A thin plastic fender arches over each drive wheel of a hospital cart and flaps if only its far edge is held. It needs a support from the chassis near both ends of the arch.

Datum: the wheel's axle, and the outer face of a 5 mm steel chassis plate beside the wheel.

- The fender's inside is a cylinder of 136.9 mm radius round the axle. Support it 50° before and behind the top, about 45 mm out from the plate.
- The fender lifts off for service, without tools at these points.
- The tyre has 110 mm radius and begins 52 mm out.
- A gearbox on the same plate face reaches 51.2 mm above the axle. The plate reaches 87 mm above it, from 39 mm ahead to about 80 mm behind.
- A passing leg pushes with 10 N.
- 40 a year.

One piece of 3 mm S235, laser-cut and folded, can be welded to the plate and hold both ends of the arch.

A 20 mm wide bar lies flat on the plate, centred 70 mm above the axle. Its lower edge at 60 mm clears the gearbox by 8.8 mm. Beyond the plate's edges the bar turns up along the two 50° directions, and each end folds outward into an arm that reaches 55 mm from the plate.

The arms' outer faces lie at 130.9 mm radius. That leaves 6 mm for a closed hook-and-loop pad, 20 mm square, which lets the fender be pulled off by hand. Their undersides stay 17.9 mm off the tyre.

With 10 N at the pad, the arm and the free length of bar behind it give by about 0.15 mm, so the fender itself is the soft part. The brace is powder-coated with the chassis after welding.

The model, in CadQuery:

```python
"""Fender brace."""

import math
import cadquery as cq

SIDE_W = 20
RAIL_Y = 145
MOTOR_PLATE_T = 5
MOTOR_Y = RAIL_Y + SIDE_W / 2 + MOTOR_PLATE_T
SHROUD_T = 3.1
FENDER_R = 140
BRACE_W, BRACE_T, BRACE_TURN, BRACE_TIP, BRACE_BAR_Z = 20, 3, 50, 215, 70  # a steel brace holds each fender at both ends
FENDER_PAD = (20, 20, 6)
KNEE_R = 10  # inside radius


def polar(r, degrees, centre=(0, 0)):
    return centre[0] + r * math.cos(math.radians(degrees)), centre[1] + r * math.sin(math.radians(degrees))


BRACE_R = FENDER_R - SHROUD_T - FENDER_PAD[2]

# A bar across the motor plate, whose two arms fold outward under the fender
fold = BRACE_R - 2 * BRACE_T
turn = math.radians(BRACE_TURN)
tip = polar(fold, 90 - BRACE_TURN)
bottom, top = BRACE_BAR_Z - BRACE_W / 2, BRACE_BAR_Z + BRACE_W / 2
knee_x = BRACE_BAR_Z * math.tan(turn)
bend = (
    knee_x - (KNEE_R + BRACE_W / 2) * math.tan(math.radians(90 - BRACE_TURN) / 2),
    top + KNEE_R,
)

bar = (
    cq.Workplane("XZ")
    .moveTo(0, bottom)
    .lineTo(bend[0], bottom)
    .tangentArcPoint(polar(KNEE_R + BRACE_W, -BRACE_TURN, bend), relative=False)
    .lineTo(*polar(BRACE_W / 2, -BRACE_TURN, tip))
    .lineTo(*polar(-BRACE_W / 2, -BRACE_TURN, tip))
    .lineTo(*polar(KNEE_R, -BRACE_TURN, bend))
    .tangentArcPoint((bend[0], top), relative=False)
    .lineTo(0, top)
    .close()
    .extrude(-BRACE_T)
)

across = cq.Plane(origin=(0, 0, 0), xDir=(0, 1, 0), normal=(math.cos(turn), 0, -math.sin(turn)))
reach = BRACE_TIP - MOTOR_Y
arm = (
    cq.Workplane(across)
    .moveTo(0, fold - 1)
    .lineTo(0, fold)
    .tangentArcPoint((2 * BRACE_T, BRACE_R), relative=False)
    .lineTo(reach, BRACE_R)
    .lineTo(reach, BRACE_R - BRACE_T)
    .lineTo(2 * BRACE_T, BRACE_R - BRACE_T)
    .tangentArcPoint((BRACE_T, fold), relative=False)
    .lineTo(BRACE_T, fold - 1)
    .close()
    .extrude(BRACE_W / 2, both=True)
)

half = bar.union(arm)
result = half.union(half.mirror("YZ"))
```
